Users must be able to read a gripper's type and size on the robot, years after delivery.

- Place: a flat, anodised aluminium side of the body. The free area is 16 mm wide and 20 mm high.
- Content: maker, type and size, in light characters on a dark ground.
- It may stand out 0.5 mm at most, so that it does not catch on cloths or hoses.
- The body wall behind it is close to a mounting hole, so no holes may be drilled for it.
- It carries no load, but sees wiping, greasy hands and quick robot moves.
- 600 a year.

With no holes allowed, the plate is glued, and a thin, light one puts least load on the bond. It is laser-cut from 0.3 mm aluminium 5052-H32, which lies under the 0.5 mm limit, and it needs no cutting tool at this volume.

Dark anodising gives the ground for light characters and resists grease and wiping better than a printed film.

The plate is 12.7 × 8.7 mm. This leaves more than 1.5 mm of flat on each side, so it need not be placed exactly and no edge hangs over. Corners are rounded to 2.5 mm, since sharp ones are the first to lift under a cloth.

The model, in FreeCAD:

```python
"""Nameplate."""

import FreeCAD as App
import Part
from FreeCAD import Vector

PLATE_W = 12.7
PLATE_H = 8.7
PLATE_T = 0.3
PLATE_ROUND = 2.5

plate = Part.makeBox(PLATE_W, PLATE_H, PLATE_T, Vector(-PLATE_W / 2, -PLATE_H / 2, 0))
corners = [
    e for e in plate.Edges
    if abs(e.BoundBox.ZLength - PLATE_T) < 0.01 and abs(e.CenterOfMass.z - PLATE_T / 2) < 0.01
]
plate = plate.makeFillet(PLATE_ROUND, corners)

result = plate
Part.show(result)
```
